- Lies between a drone's battery and the carbon deck below it: stops the battery sliding and keeps it off the screw heads.
- The battery weighs 0.55 kg and presses with up to 46 N. A 20 mm strap pulls it down at the deck's waist.
- Deck, from the craft's centre with x toward the nose: 162 mm long, about 35 mm wide at the waist (x = 1) and 44 mm at x = −16. Seven angular windows lie between x = −66 and 24.
- Screw heads, 5.7 mm across and 1.65 mm high, stand on the deck at (77, ±13.2), (30.3, ±12), (−30.3, ±15) and (−77.3, ±15.8). A hex key must reach them with this part in place.
- It stays on the deck when the battery is changed.
- Wet grass and grit. 3,000 a year.

Grip and a little give call for foam rubber. At 3 mm it stands 1.35 mm above the screw heads, so the battery doesn't rest on them. An adhesive back keeps it on the deck.

The pad runs 104 mm, from just ahead of the tail screws to a blunt point between the front middle pair. Only the two screws at x = −30.3 fall beside its body, and a notch goes round each with at least 0.6 mm to spare. All eight heads stay open to the key.

Along the waist its edge follows the deck's, so the strap bends round both together. Its seven windows repeat the deck's, which saves mass and leaves no adhesive exposed over an opening.

The outline, notches and windows are all cut straight through, so a steel-rule die makes the whole pad in one stroke. Such a die is cheap enough for 3,000 a year.

The part in CadQuery (millimetres):

```python
"""Battery pad."""

import math

import cadquery as cq

PAD_T = 3
WINDOW_R = 0.8
PAD = [(32.5, 0, 4), (20.5, 18, 6), (15.5, 19.3, 6), (1, 16.6, 34), (-16.5, 22.2, 6), (-26, 19, 1), (-27.5, 11.2, 3), (-33, 11.2, 3), (-35.5, 16.2, 1),
       (-42, 15.5, 20), (-70.3, 15.2, 4), (-72.5, 4, 2), (-68.7, 0, 1.5)]
DIAMOND_WINDOW = [(-17.8, 0, WINDOW_R), (-27.5, 5.9, 2), (-42, 0, WINDOW_R)]  # half
SIDE_WINDOWS = [
    [(-38.5, 9.1, WINDOW_R), (-66, 9.1, WINDOW_R), (-60.5, 4.3, 2), (-47.5, 4.3, 3)],
    [(9.2, 11.4, WINDOW_R), (-4, 10, 30), (-17.3, 15.2, 1.5), (-21.8, 11, WINDOW_R), (-10.5, 4.5, 12), (0.8, 4.3, 3)],
    [(24, 4.3, WINDOW_R), (19.3, 12.4, WINDOW_R), (7.8, 4.3, WINDOW_R)],
]


def mirrored(half):
    """The whole outline from its half on +y."""
    return half + [(x, -y, r) for x, y, r in reversed(half) if y]


def flipped(corners):
    """The same outline on the other side of the x axis."""
    return [(x, -y, r) for x, y, r in reversed(corners)]


def profile(corners):
    """A polygon with each corner rounded to its own radius."""
    outline = cq.Workplane("XY")
    points = [cq.Vector(x, y) for x, y, _ in corners]
    for i, (_, _, radius) in enumerate(corners):
        corner = points[i]
        back = (points[i - 1] - corner).normalized()
        ahead = (points[(i + 1) % len(points)] - corner).normalized()
        half_angle = back.getAngle(ahead) / 2
        setback = radius / math.tan(half_angle)
        start = corner + back * setback
        middle = corner + (back + ahead).normalized() * (radius / math.sin(half_angle) - radius)
        end = corner + ahead * setback
        outline = outline.lineTo(start.x, start.y) if i else outline.moveTo(start.x, start.y)
        outline = outline.threePointArc((middle.x, middle.y), (end.x, end.y))
    return outline.close()


DECK_WINDOWS = [mirrored(DIAMOND_WINDOW), *SIDE_WINDOWS, *map(flipped, SIDE_WINDOWS)]

pad = profile(mirrored(PAD)).extrude(PAD_T)
for window in DECK_WINDOWS:
    pad = pad.cut(profile(window).extrude(PAD_T))

result = pad
```
